This housing encloses a valve's 24 V coil and clamps the pilot's pressure tube. Datum: tube axis at the joint with the pilot body; x across, y up, depth backward; mm.

- Yoke: depth 4.4 to 27.1, 15 wide, y -12.3 to 7.5. The wound bobbin inside it is 19.6 diameter.
- Two coil pins, 1 diameter, at (-7.1, 8.5) and (-9.0, 6.5), stand 2 out of the joint for soldering; their leads must not touch. There the pilot body has a lead duct, 4.4 diameter, at (-8.1, 7.5).
- Tube: 8 diameter, 10.1 to depth 4.1. Its 15.8 flange lies flush in the pilot body and is pushed out with 231 N at proof.
- The tube's core ends at depth 27.7 and must not protrude.
- Clamping screws, M3, run through at (9, 8) and (-9, -17).
- Pilot body lugs, 2.4 × 4.8 and 1.5 high, at (±9.7, -10).
- Valve width 25; base surface at y -20.5, not to be touched.
- Rating label, 13 × 20.
- 50,000 a year; continuous current, 60 °C air.

The winding must be fixed, insulated and able to shed heat, so the case is moulded directly over bobbin and yoke. Glass-filled PA6 stands the warmth and the screws' squeeze.

It is 25 mm wide, 31.7 mm high and 28 mm long. That covers the yoke's far end with 0.9 mm of resin, keeps the core 0.3 mm inside and leaves 0.3 mm over the base.

The front opening is 10.8 mm across, wide enough for the tube's 10.1 mm part. The face round it bears on the flange over 104 mm², so 231 N makes 2.2 MPa.

A thin wall between the two pins stands 2 mm out of the joint, as far as they do, and keeps the soldered leads apart.

Under the yoke the section would be thick and sink. A pocket 16 × 5 mm runs from the front to 2 mm short of the back. Two further slots take the lugs and centre the case. Walls along the draw have at least 0.5° of draft, save the one between the pins, which is only 2 mm high and straight. The label lies in a shallow field, 14 × 21 mm.

CAD program (CadQuery, mm):

```python
"""Coil case.

The origin lies in the joint, 4.5 mm below the tube's axis; x across, y up, z forward, so depth is -z.
"""

from math import cos, radians, sin
import cadquery as cq

M3_CLEAR = 3.4
DRAFT = 0.5
BASE_H = 30
BODY_X0 = -30
VALVE_W = 25
VALVE_H = 32
MID_Z = BASE_H + VALVE_H / 2
SCREW_Y = 9
SCREW_RISE = 12.5
END_SCREWS = [(a * SCREW_Y, b * SCREW_RISE) for a in (-1, 1) for b in (-1, 1)]
PILOT_SCREWS = [END_SCREWS[0], END_SCREWS[3]]
PILOT_Z = 50.5
PILOT_AT = (0, PILOT_Z - MID_Z)
HOUSING_GAP = 0.3  # over the base, which the case must not touch
PILOT_L = 11
COIL_L = 28
COIL_X1 = BODY_X0 - PILOT_L
COIL_X0 = COIL_X1 - COIL_L
YOKE_T, YOKE_W, YOKE_L, YOKE_DROP, YOKE_BEND = 1.5, 15, 19.7, 10.8, 1
BOBBIN_L, BOBBIN_D, CHEEK = 19.5, 19.6, 0.8
YOKE_X = COIL_X0 + 0.9 + YOKE_T
BOBBIN_X = YOKE_X + YOKE_L - BOBBIN_L
PIN_D, COIL_PIN_L, COIL_PIN_X, PIN_GRIP = 1, 12, -51, 2
EAR_R, EAR_ANGLE, PIN_ANGLES = 11.1, 137, (130, 144)
COIL_PINS = [(EAR_R * cos(radians(a)), EAR_R * sin(radians(a))) for a in PIN_ANGLES]
LUGS, LUG_L, LUG_W = [(-9.7, -5.5), (9.7, -5.5)], 4.8, 2.4
UP = (True, True, False)
AXIS = (0, 0, 0), (0, 0, 1)


def turned(*profile):
    """A solid of revolution about z, from (radius, z) corners."""
    return cq.Workplane("XZ").polyline(profile).close().revolve(360, (0, 0, 0), (0, 1, 0))


def rounded(width, height, radius):
    return cq.Sketch().rect(width, height).vertices().fillet(radius)


def make_bobbin():
    """The wound bobbin with its pins, solid throughout."""
    # the melt fills the bobbin's end play; drawn empty
    bobbin = cq.Workplane(origin=(0, 0, BOBBIN_L - YOKE_L)).circle(BOBBIN_D / 2).extrude(YOKE_L)
    ear = (  # the cheek with the terminal ear
        cq.Workplane(origin=(EAR_R - 1, 0, BOBBIN_L - CHEEK))
        .placeSketch(rounded(5, 5.2, 1))
        .extrude(CHEEK)
        .rotate(*AXIS, EAR_ANGLE)
    )
    boss = (  # boss that the pins' knurls bite into
        cq.Workplane(origin=(EAR_R - 0.1, 0, BOBBIN_L - CHEEK))
        .placeSketch(rounded(2.8, 5, 1))
        .extrude(PIN_GRIP)
        .rotate(*AXIS, EAR_ANGLE)
    )
    bobbin = bobbin.union(ear).union(boss)
    for angle in PIN_ANGLES:  # the winding's two ends, led out to the pins
        lead = (
            cq.Workplane(origin=(EAR_R - 0.8, 0, COIL_PIN_X - BOBBIN_X - 0.5))
            .box(2.4, 0.5, 0.5, centered=UP)
            .rotate(*AXIS, angle)
        )
        bobbin = bobbin.union(lead)
    pins = (
        cq.Workplane(origin=(0, 0, COIL_PIN_X - BOBBIN_X))
        .pushPoints(COIL_PINS)
        .circle(PIN_D / 2)
        .extrude(COIL_PIN_L)
    )
    return bobbin.union(pins)


def make_yoke():
    outer = (
        cq.Workplane("YZ", origin=(0, 0, YOKE_L / 2))
        .placeSketch(rounded(2 * (YOKE_DROP + YOKE_T), YOKE_L + 2 * YOKE_T, YOKE_BEND + YOKE_T))
        .extrude(YOKE_W / 2, both=True)
    )
    inner = (
        cq.Workplane("YZ", origin=(0, 0, YOKE_L / 2))
        .placeSketch(rounded(2 * YOKE_DROP, YOKE_L, YOKE_BEND))
        .extrude(YOKE_W, both=True)
    )
    outline = (
        cq.Workplane(origin=(0, -YOKE_W, -YOKE_T))
        .slot2D(3 * YOKE_W, YOKE_W, 90)
        .extrude(YOKE_L + 2 * YOKE_T)
    )
    return outer.cut(inner).intersect(outline)


def coil_insert():
    """The wound bobbin in its yoke, as it lies in the coil case."""
    return (
        make_yoke()
        .translate((*PILOT_AT, YOKE_X - COIL_X1))
        .union(make_bobbin().translate((*PILOT_AT, BOBBIN_X - COIL_X1)))
    )


yoke = YOKE_X + YOKE_L - COIL_X1
case = (
    cq.Workplane(origin=(0, HOUSING_GAP / 2, 0))
    .placeSketch(rounded(VALVE_W, VALVE_H - HOUSING_GAP, 0.8))
    .extrude(-COIL_L, taper=DRAFT)
)
# field of the rating label
case = case.cut(cq.Workplane(origin=(0, VALVE_H / 2, -COIL_L / 2)).box(14, 0.9, 21))
case = case.cut(
    cq.Workplane()
    .pushPoints(PILOT_SCREWS)
    .circle(M3_CLEAR / 2 + 0.15)
    .extrude(-COIL_L, taper=DRAFT)
)
# cored under the yoke
case = case.cut(
    cq.Workplane(origin=(2.6, -11.6, 0))
    .placeSketch(rounded(16, 5, 1.5))
    .extrude(2 - COIL_L, taper=DRAFT)
)
case = case.cut(
    cq.Workplane()
    .pushPoints(LUGS)
    .slot2D(LUG_L + 0.2, LUG_W + 0.2, 90)
    .extrude(2 - COIL_L, taper=DRAFT)
)
# cored in the free corner
case = case.cut(
    turned(
        (0, -COIL_L),
        (1.7, -COIL_L),
        (1.5, COIL_PIN_X - COIL_X1 - 2),
        (0, COIL_PIN_X - COIL_X1 - 2),
    ).translate((-9.2, 12.7, 0))
)
case = case.cut(coil_insert())
# way of the guide tube
case = case.cut(
    turned(
        (0, 0), (5.4, 0), (5.3, yoke), (4.7, yoke), (5, -COIL_L), (0, -COIL_L)
    ).translate((*PILOT_AT, 0))
)
# barrier between the two soldered leads
case = case.union(
    cq.Workplane(origin=(EAR_R, 0, 0))
    .box(3.4, 0.8, COIL_PIN_X + COIL_PIN_L - COIL_X1, centered=UP)
    .rotate(*AXIS, EAR_ANGLE)
    .translate((*PILOT_AT, 0))
)

result = case
```
